- What it does: one of two halves that enclose an upright motor beside the wearer's hip, keep fingers and clothes off it and let its heat out.
- Datum: the motor's axis and the top face of the drive housing. The halves meet in the plane through the axis.
- Motor: 56 mm across, up to 65 high, with an encoder on top up to 71. An M3 thread points sideways at height 61.
- Housing below the datum: a neck from 36 on one side of the axis to 25 on the other, 18.5 deep in this half. It has M2.5 threads 62 down, at -22 and 10. From 67 down it widens a little on its 36 mm side.
- Housing above the datum: a cheek beside the motor, 15 high, 23 to each side of the axis and out to 18.5 from the joint plane, its outer edges rounded by 1.5. Over the lowest 6 it widens to the neck's 25.
- Leads leave the motor at height 52 on the neck's 25 mm side, and the encoder at 68.5. They must go down to a grommet at height 32 that faces the same way and needs an 8 mm hole, shared by both halves.
- Room: 35 mm sideways from the joint plane, as the wearer is there.
- 200 a year. Indoors, dry.

A round motor over a rectangular neck calls for a shape that changes along its length. I draw a barrel 64 mm across, which leaves about 2.1 mm of air at the motor's side, and let it taper into a square sleeve that fits over the neck down to 71 mm. The domed top is at 75 mm, with 2.2 mm inside above the encoder.

Two tight places set the barrel's size, as a sintered part scatters by about 0.3 mm. At 62 mm across, it would clear the motor's top edge, bevelled by 0.5 mm, by only 0.2 mm under the dome, and would cut about 0.2 mm into the foot of the housing's cheek. At 63 mm it would clear that foot by 0.3 mm, which the scatter can use up. At 64 mm it clears the foot by 0.8 mm and the motor's edge by 1.2 mm, and reaches 32 mm from the joint plane, within the 35 mm. The other half's designer is asked for the same 64 mm, so that the two meet flush.

A ridge on one side, out to 39 mm from the axis, forms the duct for the leads. Half of the grommet's hole is in its outer wall.

Vents 3 mm wide at 8 mm pitch let air past the motor and keep fingers out. The openings are not splashproof, which a dry room allows.

One countersunk M3 screw holds the top, on a pad that bears on the motor. Two M2.5 screws hold the sleeve.

The cavity, duct, slots and screw holes all open square to the joint plane, so a mould would need no slides, only some draft on the straight sides. It is still a large outlay for 200 a year, so the half is laser-sintered in PA12.

CAD program (build123d, mm):

```python
"""Hip motor cover left."""

import functools
import math
from build123d import *

CLEARANCE = {2.5: 2.9, 3: 3.4, 4: 4.5, 5: 5.5, 6: 6.6, 8: 9}
FACE = 18.5
NECK = (-36, 25)  # the sides of the housing's neck, from the motor's axis
CAN_D = 56
BELL_Z = {"Hip": 57, "Knee": 83}
BELL_T = 8
COVER_D, COVER_WALL, COVER_FOOT, COVER_TOP, COVER_DOME = 64, 1.8, -71, {"Hip": 75, "Knee": 112}, {"Hip": 15, "Knee": 16}
COVER_SCREWS, COVER_BEAD, COVER_LUG_Z = [(-22, -62), (10, -62)], 0.8, -45
VENT_PITCH, VENT_WIDTH = 8, 3
DUCT_SIDE, DUCT_OUT = {"Hip": 1, "Knee": -1}, 39  # the ridge of a motor cover that the leads run in
HIP_EXIT_Z = 32
X = Vector(1, 0, 0)
Y = Vector(0, 1, 0)
SKETCH_PLANES = {"x": (Plane.YZ, 1), "y": (Plane.XZ, -1), "z": (Plane.XY, 1)}


def outline(*corners):
    """A sketch through corners (u, v) or (u, v, radius)."""
    points, runs = [Vector(c[0], c[1]) for c in corners], []
    for i, corner in enumerate(corners):
        here = points[i]
        back, on = (points[i - 1] - here).normalized(), (points[(i + 1) % len(points)] - here).normalized()
        if len(corner) == 2:
            runs.append([here])
            continue
        half = math.radians(back.get_angle(on)) / 2
        reach = corner[2] / math.tan(half)
        runs.append([here + back * reach, here + (back + on).normalized() * corner[2] * (1 / math.sin(half) - 1), here + on * reach])
    edges = []
    for run, after in zip(runs, runs[1:] + runs[:1]):
        if len(run) == 3:
            edges.append(Edge.make_three_point_arc(*run))
        if (after[0] - run[-1]).length > 1e-6:
            edges.append(Edge.make_line(run[-1], after[0]))
    face = Face(Wire(edges))
    return face if face.normal_at().Z > 0 else -face


def rect(u0, v0, u1, v1, r=0):
    return outline(*[(u, v, r) if r else (u, v) for u, v in ((u0, v0), (u1, v0), (u1, v1), (u0, v1))])


def disc(d, at=(0, 0)):
    return Face(Wire.make_circle(d / 2, Plane((*at, 0))))


def symmetric(*half):
    """A sketch from the corners on one side of v = 0."""
    return outline(*half, *[(c[0], -c[1], *c[2:]) for c in half[::-1]])


def slot(a, b, width):
    run = Vector(*b) - Vector(*a)
    return Pos(*a) * Rot(0, 0, math.degrees(math.atan2(run.Y, run.X))) * rect(-width / 2, -width / 2, run.length + width / 2, width / 2, width / 2)


def inset(sketch, wall):
    return Face(sketch.outer_wire().offset_2d(-wall))


def pad(axis, a, b, *sketches, mode=Mode.ADD):
    """Extrudes sketches from a to b along an axis."""
    plane, sign = SKETCH_PLANES[axis]
    extrude([plane.offset(sign * a) * s for s in sketches], abs(b - a), dir=plane.z_dir * sign * math.copysign(1, b - a), mode=mode)


def pocket(axis, a, b, *sketches):
    pad(axis, a, b, *sketches, mode=Mode.SUBTRACT)


def turned(*profile, at=Location(), mode=Mode.ADD):
    """Revolves corners (diameter, z) or (diameter, z, radius) about Z."""
    revolve(at * (Plane.XZ * outline(*[(c[0] / 2, *c[1:]) for c in profile])), Axis.Z.located(at), mode=mode)


def facing(point, z_dir, x_dir=None):
    z_dir = Vector(z_dir).normalized()
    x_dir = Vector(x_dir or (Y if abs(z_dir.X) > 0.99 else X))
    return Plane(point, x_dir - z_dir * x_dir.dot(z_dir), z_dir).location


def on_y(y, points):
    return [(x, y, z) for x, z in points]


def holes(points, out, *steps):
    """Holes at points on a face that looks along out; steps are (diameter, depth) down the hole."""
    tool = Solid.revolve(Plane.XZ * outline((0, -steps[0][1]), *[(d / 2, -depth) for d, depth in steps], (0, -steps[-1][1])), 360, Axis.Z)
    add([facing(p, out) * tool for p in points], mode=Mode.SUBTRACT)


def drilled(points, out, d, depth):
    holes(points, out, (d, 0), (d, depth))


def countersunk(points, out, m, depth):
    holes(points, out, (2.24 * m, 0), (CLEARANCE[m], 1.12 * m - CLEARANCE[m] / 2), (CLEARANCE[m], depth))


@functools.cache
def motor_cover(kind):
    """The +Y half of a vented motor cover: a barrel that tapers into a square sleeve round the housing's neck."""
    top, wall, side, screw_z = COVER_TOP[kind], COVER_WALL, DUCT_SIDE[kind], BELL_Z[kind] + BELL_T / 2
    duct_foot, duct_top = (COVER_FOOT, top - 5) if kind == "Knee" else (HIP_EXIT_Z - 12, top - 1)
    sleeve_end = COVER_D / 2 - 1.4 if kind == "Knee" else NECK[1] + 0.5
    duct = lambda w, past: outline((side * 10, duct_foot + past), (side * (DUCT_OUT - w), duct_foot + past), (side * (DUCT_OUT - w), duct_top - w, 14 - w), (side * 10, duct_top - w))
    barrel = lambda w: [(0, COVER_FOOT + 2), (38 - 2 * w, COVER_FOOT + 2), (COVER_D - 2 * w, -24, 120), (COVER_D - 0.4 - 2 * w, top - w, COVER_DOME[kind] - w), (0, top - w)]
    square = rect(NECK[0] - 2.6, -FACE - 2.5, sleeve_end + 2, FACE + 2.5, 3)
    with BuildPart() as part:
        turned(*barrel(0), at=Rot(0, 0, -90))
        pad("z", COVER_FOOT, 6, square)
        loft([Plane.XY.offset(6) * square, Plane.XY.offset(13) * rect(-22, -14, 22, 14, 3)])  # its corners run out into the barrel
        if kind == "Knee":
            pad("z", COVER_FOOT, COVER_FOOT + 3, *(inset(square, -COVER_BEAD) & rect(15, -30, 40, 30)).faces())
            pad("x", sleeve_end - 6, sleeve_end - 1, Pos(FACE + 2.5, COVER_LUG_Z) * symmetric((0, 8), (3, 1.5, 1)))
        pad("y", -8, 8, duct(0, 0))
        turned(*barrel(wall), at=Rot(0, 0, -90), mode=Mode.SUBTRACT)
        pocket("z", COVER_FOOT, 4.2, rect(NECK[0] - 0.5, -FACE, sleeve_end, FACE))
        pocket("y", -6, 6, duct(wall, 0 if kind == "Knee" else wall))
        pocket("y", -40, 0, rect(-50, -80, 50, 130))
        pocket("y", 0, FACE, rect(-45, COVER_FOOT, NECK[0], COVER_FOOT + 4.5))  # clears the neck's root
        pad("y", CAN_D / 2, COVER_D / 2 - 1, disc(9, (0, screw_z)))
        countersunk([(0, COVER_D / 2, screw_z)], Y, 3, 5)
        drilled(on_y(FACE + 2.5, COVER_SCREWS), Y, CLEARANCE[2.5], 3)
        long_vents = [slot((a, z), (b, z), VENT_WIDTH) for z in range(13, int(screw_z) - 10, VENT_PITCH)[:8] for a, b in ((-5, 25), (-21, -12))]
        top_vents = [slot((-21, screw_z + z), (-12, screw_z + z), VENT_WIDTH) for z in (-VENT_PITCH, 0, VENT_PITCH) if kind == "Knee"]
        short_vents = [slot((-4, z), (15 + z / 8, z), VENT_WIDTH) for z in range(-34, -9, VENT_PITCH)]
        pocket("y", 10, 40, *long_vents, *top_vents)
        pocket("y", FACE, 40, *short_vents)
        if kind == "Hip":
            drilled([(DUCT_OUT, 0, HIP_EXIT_Z)], X, 8, 3)
    return part.part


result = motor_cover('Hip')
```
